Debris falls out of a pool robot's filter basket through this bottom door, made 40,000 times a year; it must open by hand and hold 45 N shut. Heights are from the basket's lower edge, lengths forward from the hinge. The 3 mm hinge pins lie 5 mm below, in basket lugs 4 mm wide that start 60 mm either side of the middle. A ledge in the basket, level with its lower edge, covers the door from the hinge to 10.5 mm ahead. The basket's edge is 194 mm wide outside at the hinge and 220 mm at the front wall, 126.7 mm ahead, where a catch pocket 16 mm wide runs from 15 to 21 mm up. A fixed water inlet rises through the door to 15.5 mm: 35 x 155 mm outside at its top, widening downward by 1 degree, with a mouth of 30 x 150 mm from 46.5 to 76.5 mm ahead. A rubber flap over that mouth is clamped by three 2.9 mm screws, 39 mm ahead and 60 mm apart. Springs 14 mm across push up with 9 N each, 17.5 and 107.5 mm ahead.

The catch has to flex for years in chlorinated water, so I mould the door in PP with the catch in one piece.

The plate is 2.5 mm thick and follows the basket's edge. Over the inlet it rises into a hollow deck that slides down around the throat with about 0.3 mm of room at the top. A rib closes the gap behind the throat, so little water passes round it. The deck's top carries the flap, with three deep bosses for its screws.

The catch is a tongue 18 mm wide at its root and 1.8 mm thick, outside the front wall. Its barb hooks 1.4 mm into the pocket, 15.3 mm above the plate, so opening it strains the root by about 1.6 %. The barb's lower face is flat and carries half of the 45 N; a hole through the plate lets a mould blade form it. That face lies 0.3 mm above the pocket's lower edge: level with it, there would be no room for moulding tolerance, and on some doors the barb wouldn't drop in.

A plain tongue's top would stand only 0.5 mm off the wall, too little for a fingertip, so it ends in a lip that reaches 5 mm outward and turns up at its edge. The basket's window frame stands 2 mm off the wall just above; beside it a 3 mm lip would leave about 2 mm to reach in by, and this one leaves 4 mm. The lip ends 2 mm below the basket's handle when that is down, so the handle must be up to get at it, as it is when the basket hangs from it. The mould's lower half forms the tongue's outer face, which therefore leans outward toward the lip, and the tongue's sides taper by 4 degrees, because the halves shut on each other there.

Two lugs take the hinge pins with 0.2 mm of play. Rings under the plate, 15 mm inside, keep the springs in place.

The part in FreeCAD (millimetres):

```python
"""Basket door, placed as in the robot: x runs rearward and z up, with the hinge at x = 269.5 and the basket's lower edge at z = 48."""

import math
import FreeCAD as App
import Part
from FreeCAD import Vector

WALL = 2.5
DRAFT, SHUT_OFF = 0.6, 4  # the second where the halves of a mould shut on each other
PILOT = {2.9: 2.3, 3.5: 2.8, 4.2: 3.3}  # for thread-forming screws
BOSS = {2.9: 6, 3.5: 7.2, 4.2: 8.4}
INLET = (193, 223, 75)  # x from, x to, half width
THROAT_TOP = 63.5
SPRINGS = [(162, 0), (252, 0)]
SPRING_D = 14
PIN_D = 3
LINER_Z = 248
BASKET = (140, 276, 113, 99)  # x of front and rear, half width there
BASKET_TOP = LINER_Z
BASKET_FOOT = 48
BASKET_DRAFT = 0.8
DOOR_HINGE = (269.5, 43)
DOOR_LUG_Y = 60
FLAP_SCREWS = (-60, 0, 60)
FLAP_X = 230.5


def tan(degrees):
    return math.tan(math.radians(degrees))


def rect(x0, x1, y0, y1, r=0):
    return [(x0, y0, r), (x1, y0, r), (x1, y1, r), (x0, y1, r)]


def both_sides(half):
    """An outline that is symmetric about its first axis, from the corners on one side."""
    return [*half, *((p[0], -p[1], *p[2:]) for p in reversed(half) if p[1])]


def outline(corners, z=0, inset=0):
    """A closed wire through corners (u, v) or (u, v, radius), moved inward by inset."""
    spots = [Vector(c[0], c[1], z) for c in corners]
    hand = math.copysign(1, sum(a.cross(b).z for a, b in zip(spots, spots[1:] + spots[:1])))
    edges, ends = [], []
    for k, corner in enumerate(corners):
        a = (spots[k] - spots[k - 1]).normalize()
        b = (spots[(k + 1) % len(spots)] - spots[k]).normalize()
        turn = math.atan2(a.cross(b).z, a.dot(b))
        tip = spots[k] + Vector(-a.y - b.y, a.x + b.x, 0) * (hand * inset / (1 + a.dot(b)))
        if len(corner) > 2 and corner[2]:
            r = max(corner[2] - inset * hand * math.copysign(1, turn), 0.3)
            back = r * abs(math.tan(turn / 2))
            start, end = tip - a * back, tip + b * back
            middle = tip + (b - a).normalize() * (r / math.cos(turn / 2) - r)
            edges.append(Part.Arc(start, middle, end).toShape())
            ends.append((start, end))
        else:
            edges.append(None)
            ends.append((tip, tip))
    lines = [Part.LineSegment(p[1], q[0]).toShape() for p, q in zip(ends, ends[1:] + ends[:1])]
    return Part.Wire([e for pair in zip(edges, lines) for e in pair if e is not None])


def prism(corners, z0, z1, draft=0, inset=0):
    """The outline at z0, drawn out to z1; it narrows on the way by the draft angle."""
    if not draft:
        return Part.Face(outline(corners, z0, inset)).extrude(Vector(0, 0, z1 - z0))
    return Part.makeLoft([outline(corners, z0, inset), outline(corners, z1, inset + abs(z1 - z0) * tan(draft))], True, True)


def block(x0, x1, y0, y1, z0, z1, draft=0, r=0):
    return prism(rect(x0, x1, y0, y1, r), z0, z1, draft)


def post(d, z0, z1, at=(0, 0), draft=0):
    """A round post or hole, d across at z0, that narrows toward z1 by the draft angle."""
    base, way, high = Vector(*at, z0), Vector(0, 0, z1 - z0), abs(z1 - z0)
    if draft:
        return Part.makeCone(d / 2, d / 2 - high * tan(draft), high, base, way)
    return Part.makeCylinder(d / 2, high, base, way)


def pilot(d, mouth, end, at=(0, 0)):
    """The cored hole that a screw of diameter d forms its thread in."""
    return post(PILOT[d] + 0.1, mouth, end, at, 0.55)


def on_side(shape):
    """The shape stood up, so that its x and y become x and z."""
    return shape.rotated(Vector(0, 0, 0), Vector(1, 0, 0), 90)


def profile(corners, half=200):
    """An outline as seen from the side, drawn right through the robot."""
    return on_side(prism(corners, -half, half))


def lug(at, r, root, y0, y1):
    """A round-ended hinge lug about an axis along y, standing up or hanging down from the height root."""
    x, z = at
    end, spread = z + math.copysign(r, z - root), abs(z - root) * tan(1.5)
    shape = [(x - r - spread, root), (x + r + spread, root), (x + r, end, r - 0.3), (x - r, end, r - 0.3)]
    return profile(shape).common(block(x - 20, x + 20, y0, y1, root, 2 * end - z, DRAFT))


def pair(*solids):
    """The solids, and their mirror images on the robot's other side."""
    return [*solids, *(s.mirror(Vector(0, 0, 0), Vector(0, 1, 0)) for s in solids)]


def basket_half(x):
    front, rear, wide, narrow = BASKET
    return wide + (narrow - wide) * (x - front) / (rear - front)


BASKET_PLAN = both_sides([(x, basket_half(x), 6) for x in BASKET[:2]])
CLASP_Z, CLASP_T, CLASP_BARB = 63, 1.8, 5.4  # height of its pocket's lower edge, thickness, half width of the barb
BARB_Z = CLASP_Z + 0.3  # room for moulding tolerance, so that the barb drops in


def basket_inset(z):
    return (BASKET_TOP - z) * tan(BASKET_DRAFT)


CLASP_X = BASKET[0] + basket_inset(CLASP_Z + 6) - 0.3


def under_clasp():
    """The room under the clasp's barb, which widens down through the door."""
    half = CLASP_BARB + 0.05
    return block(CLASP_X - 0.4, CLASP_X + 1.85, -half, half, BARB_Z, 44, -SHUT_OFF)


pinned = True

x0, x1, half = INLET
edge, top = basket_inset(BASKET_FOOT), BASKET_FOOT
front, tab = BASKET[0] + edge, CLASP_X
deck = rect(x0 - 5.6, x1 + 13, -half - 5.6, half + 5.6, 7)  # it slides over the intake's throat

door = prism(BASKET_PLAN, top - WALL, top, inset=edge).common(block(0, DOOR_HINGE[0], -200, 200, 0, 100))
door = door.fuse(block(tab - CLASP_T, front + 1, -9, 9, top - WALL, top))
door = door.fuse(prism(deck, top - 1, THROAT_TOP + WALL, 2))
door = door.cut(prism(deck, top - WALL, THROAT_TOP, 2, inset=2.2))
door = door.fuse(block(x1 + 2.8, x1 + 4.8, -half - 4, half + 4, THROAT_TOP + 0.5, THROAT_TOP - 7, 2))
door = door.cut(block(x0, x1, -half, half, 50, 70, r=2.5))
door = door.fuse([post(BOSS[2.9] + 1, THROAT_TOP + 1, THROAT_TOP - 6, (FLAP_X, y), DRAFT) for y in FLAP_SCREWS])
door = door.cut([pilot(2.9, THROAT_TOP + WALL, THROAT_TOP - 4.8, (FLAP_X, y)) for y in FLAP_SCREWS])
door = door.cut(pair(block(DOOR_HINGE[0] - 7, 280, DOOR_LUG_Y - 0.3, DOOR_LUG_Y + 4.3, 40, 50)))
lug_room = on_side(post(9, -70, 70, DOOR_HINGE)).fuse(block(250, DOOR_HINGE[0], 0, 70, 30, 50))
door = door.fuse(pair(lug(DOOR_HINGE, 3.5, top - 0.2, DOOR_LUG_Y - 4.3, DOOR_LUG_Y - 0.3).common(lug_room)))
if pinned:
    door = door.cut(on_side(post(PIN_D + 0.2, -70, 70, DOOR_HINGE)))
door = door.fuse([post(SPRING_D + 5, top - 1, top - WALL - 2, at).cut(post(SPRING_D + 1, 40, top - WALL, at)) for at in SPRINGS])
lip = [(tab - 0.2, CLASP_Z + 5.5), (tab - 3.5, CLASP_Z + 5.5, 1), (tab - 6, CLASP_Z + 9), (tab - 6.9, CLASP_Z + 9),
       (tab - 7, CLASP_Z + 7.5), (tab - 4.4, CLASP_Z + 3.8), (tab - CLASP_T - 0.2, CLASP_Z + 3.8, 1)]  # a fingertip pulls on its upturned edge
clasp = profile([(tab, top - 1), *lip, (tab - CLASP_T, top - 1)])
door = door.fuse(clasp.common(block(tab - 15, tab + 5, -9, 9, top - 1, CLASP_Z + 10, SHUT_OFF)))  # clasp; the mould's lower half forms its outer face
door = door.fuse(profile([(tab - 0.5, BARB_Z), (tab + 1.8, BARB_Z), (tab + 1.8, BARB_Z + 1), (tab - 0.5, BARB_Z + 5.1)], half=CLASP_BARB))
door = door.cut(under_clasp().common(block(tab, 200, -20, 20, 40, 50)))

result = door.removeSplitter()
Part.show(result)
```
